Below an oven's doors, a cover hides three burners and their knobs, and opens for lighting them. It turns on a 10 mm rod across the front, between spacers 523 mm apart, each of which can move 0.5 mm outward to its clip. From the rod's axis, a fixed lip that should stop it when shut has its lower edge 55 mm back and 128 mm up, and leans back 15°. The bottom rail, on which it comes to rest when open, has its upper edge 26 mm in front and 24.5 mm down. A hood inside comes forward to 29.5 mm behind the axis at 87.5 mm height. The flames are watched through the shut cover, at 0 and ±167 mm from centre, about 63 mm above the axis. A pull is riveted on at ±44 mm, about 101 mm above the axis. It should stay shut unaided, and is splashed and wiped daily. The yearly number is 300.

Leaning the cover back lets its own weight hold it shut, so it needs no catch. At 28° the centre of mass of the roughly 1.1 kg flap lies about 14 mm behind the rod, and the flap clears the hood by 4.5 mm. The price is a light hold: under 2 N at the pull opens it.

It is a shallow pan of 1.5 mm 430 stainless, 523 x 160 mm, laser-cut from filmed sheet and folded. The sides turn in 30 mm to carry the 10.3 mm rod holes, and stop 135 mm up. A 10 mm flange stiffens the lower edge. The top flange is 8 mm deep, just enough for its edge to land on the lip.

Three 24 mm holes show the flames and let air in, and two 4.2 mm holes take the pull's rivets. The flap turns 125.5° before it rests on the rail, which leaves the knobs free.

The part in FreeCAD (millimetres):

```python
"""Flap, drawn upright: x across, y to the back and z up from the middle of its lower front edge.
The rod's axis is at y = 21, z = 14. The top flange is just so deep that it leans on the fixed lip,
which belongs to the lintel, the beam above the flap."""

from math import cos, radians, sqrt

import FreeCAD as App
import Part
from FreeCAD import Vector

SKIN = 1
MEDIUM = 1.5
OPEN_TOP = 882
SILL_Z = 383
STOREY = 266
SILLS = [SILL_Z, SILL_Z + STOREY]
LEAN, CREASE_Y, CREASE_RISE = 15, 10, 42
DOOR_HALF = 260
DOOR_H = 186
DOOR_T = 32
ROD_HOLE = 10.3
BUSH_FLANGE_T = 1.5
FLAP_LEAN, FLAP_Y, FLAP_Z, FLAP_H = 28, 6, 190, 160
FLAP_HALF = DOOR_HALF + BUSH_FLANGE_T
FLAP_SIDE, FLAP_SIDE_L, FLAP_HEM = 30, 135, 10
FLAP_PIVOT_Y = 21
FLAP_PIVOT_Z = 14
SIGHT_D, SIGHT_Z, BURNER_PITCH = 24, 74, 167
PULL_Z = 117
PULL_RIVET = 44
LIP_LAP = 10
BURNER_XS = [-BURNER_PITCH, 0, BURNER_PITCH]
RIVET_HOLE = 4.2
SIDES = (-1, 1)

X, Y, Z = Vector(1, 0, 0), Vector(0, 1, 0), Vector(0, 0, 1)


def leaning(y, z, angle):
    """A place at (0, y, z), leaning back by angle."""
    return App.Placement(Vector(0, y, z), App.Rotation(X, -angle))


DOORS = [leaning(CREASE_Y, z + CREASE_RISE, LEAN) for z in SILLS]
FLAP = leaning(FLAP_Y, FLAP_Z, FLAP_LEAN)
LINTELS = [leaning(0, OPEN_TOP + SKIN - k * STOREY, 0) for k in range(3)]


def flange(start, outward, along, length, height, t):
    """A flange bent to the back from an edge of the flat, with inside radius t."""
    s = sqrt(0.5)

    def at(out, back):
        return start + outward * out + Y * back

    outer = Part.Arc(at(0, 0), at(2 * t * s, 2 * t * (1 - s)), at(2 * t, 2 * t)).toShape()
    inner = Part.Arc(at(t, 2 * t), at(t * s, t * (2 - s)), at(0, t)).toShape()
    corners = [at(2 * t, 2 * t), at(2 * t, height), at(t, height), at(t, 2 * t)]
    leg = Part.makePolygon(corners).Edges
    end = Part.LineSegment(at(0, t), at(0, 0)).toShape()
    return Part.Face(Part.Wire([outer, *leg, inner, end])).extrude(along * length)


def holes(axis, d, places, depth=12):
    """Cutters for holes along the axis, reaching depth both ways."""
    return [Part.makeCylinder(d / 2, 2 * depth, place - axis * depth, axis) for place in places]


# the lower edge of a lintel's lip
LIP = LINTELS[0].inverse() * DOORS[1] * leaning(DOOR_T, DOOR_H - LIP_LAP, 0)

top = (LINTELS[2] * LIP).inverse() * FLAP * leaning(0, FLAP_H, 0)
deep = -top.Base.y / cos(radians(FLAP_LEAN - LEAN))
x, low, high = FLAP_HALF - 2 * MEDIUM, 2 * MEDIUM, FLAP_H - 2 * MEDIUM
side = FLAP_SIDE_L - low

flat = Part.makeBox(2 * x, MEDIUM, high - low, Vector(-x, 0, low))
flanges = [
    flange(Vector(-x, 0, low), -Z, X, 2 * x, FLAP_HEM, MEDIUM),
    flange(Vector(x, 0, low), X, Z, side, FLAP_SIDE, MEDIUM),
    flange(Vector(x, 0, high), Z, -X, 2 * x, deep, MEDIUM),
    flange(Vector(-x, 0, FLAP_SIDE_L), -X, -Z, side, FLAP_SIDE, MEDIUM),
]
cutters = (
    holes(Y, SIGHT_D, [Vector(burner, 0, SIGHT_Z) for burner in BURNER_XS])
    + holes(Y, RIVET_HOLE, [Vector(s * PULL_RIVET, 0, PULL_Z) for s in SIDES])
    + holes(X, ROD_HOLE, [Vector(0, FLAP_PIVOT_Y, FLAP_PIVOT_Z)], FLAP_HALF + 12)
)

result = flat.multiFuse(flanges).removeSplitter().cut(cutters)
Part.show(result)
```
